- Rear wall of a vacuum pump's first chamber, and rear bearing of its rotor.
- Datum: shaft axis, y up, z forward from the bracket's face.
- Bracket, z 0: suction port at (35, 20) in an O-ring 12 x 1.5; ballast air port at (−28, 23) in an O-ring 6 x 1.5; two 5 mm dowels at (±34, −9), standing out 5 mm.
- Chamber, from z 16: 52 mm bore centred at y −5. Both ports carry on forward.
- Rotor: 16.96 mm journal with a small radius at its root, 3,440 rpm. This bearing takes half of 0.1 MPa x 41.9 x 30 = 126 N.
- M6 bolts pass at (±34, 4) and (±32, −21). M6 tie screws arrive from the front at (±34, −9) and end at z 8.
- Oil at room pressure behind, vacuum in front.
- Room: x ±49 down to y −31, ±35 at y −42.
- 20,000 a year.

The plate has to be a flat seal and a bearing at once. Sintered steel gives its outline and through ports in one pressing. Its pores must then be sealed with resin, or oil seeps through them to the vacuum. Grinding then makes the faces and bore true, and reaming and tapping finish the small holes.

The 17 mm bore leaves the journal 0.04 mm of play over a length of 15.5 mm, which limits the oil drawn toward the vacuum. Half the rotor's load gives 63 / (17 x 15.5) = 0.24 MPa. A 0.5 mm chamfer at the front clears the radius at the journal's root.

At (±34, −9) one hole serves two parts. It is 5.05 mm right through and tapped M6 for 10 mm from the front. That leaves 6 mm plain for the dowel, which enters 5 mm.

The outline widens to x 44 beside the suction port. The O-ring there reaches x 42.5 and needs a face to seal on. The suction hole is 8.5 mm, the ballast hole 4 mm.

CAD program (OpenSCAD, mm):

```openscad
// Drive plate.

$fn = 96;
eps = 0.01;

INLET_X = 35;
BALLAST_X = -28;
SUCTION = [INLET_X, 20];
SUCTION_D = 8.5;
BLEED = [BALLAST_X, 23];
BLEED_D = 3;
STACK = [16, 30, 16, 14, 12];  // drive plate, first stator, middle plate, second stator, end plate
PLATE_TOP = 29;  // the flat top is level with the stators' tops, and lies under the oil
PLATE_X = 41;
PLATE = [
    [12, -37], [37, -26], [PLATE_X, -12], [PLATE_X, 8], [44, 14], [44, PLATE_TOP],
    [-35, PLATE_TOP], [-PLATE_X, 10], [-PLATE_X, -12], [-37, -26], [-12, -37]
];
PLATE_R = 4;
JOURNAL = 17;
BOLTS = [[-34, 4], [34, 4], [32, -21], [-32, -21]];
BOLT_D = 6.6;
TIES = [[-34, -9], [34, -9]];
TIE_D = 6;
TIE_DEPTH = 10;
DOWEL_SLIP = 5.05;
BORE_CHAMFER = 0.5;


// Rounds the outer and the inner corners.
module outline(points, radius) {
    offset(r = radius) offset(delta = -radius)
        offset(r = -radius) offset(delta = radius)
            polygon(points);
}

// Holes back from the plate's front face.
module holes(places, d, depth) {
    for (p = places)
        translate([p[0], p[1], STACK[0] - depth])
            cylinder(h = depth + eps, d = d);
}

module through(places, d) {
    holes(places, d, STACK[0] + eps);
}

module drive_plate_blank() {
    difference() {
        linear_extrude(STACK[0]) outline(PLATE, PLATE_R);
        through(BOLTS, BOLT_D);
        through([[0, 0]], JOURNAL);
        through([SUCTION], SUCTION_D);
        through([BLEED], BLEED_D + 1);
    }
}

// Chamfers the plate's bore on the face that a rotor runs against.
module chamfer_bore() {
    translate([0, 0, STACK[0] - 2 * BORE_CHAMFER])
        cylinder(
            h = 2 * BORE_CHAMFER + eps,
            d1 = JOURNAL - 2 * BORE_CHAMFER,
            d2 = JOURNAL + 2 * BORE_CHAMFER + 2 * eps
        );
}


difference() {
    drive_plate_blank();
    chamfer_bore();
    through(TIES, DOWEL_SLIP);
    holes(TIES, TIE_D, TIE_DEPTH);
}
```
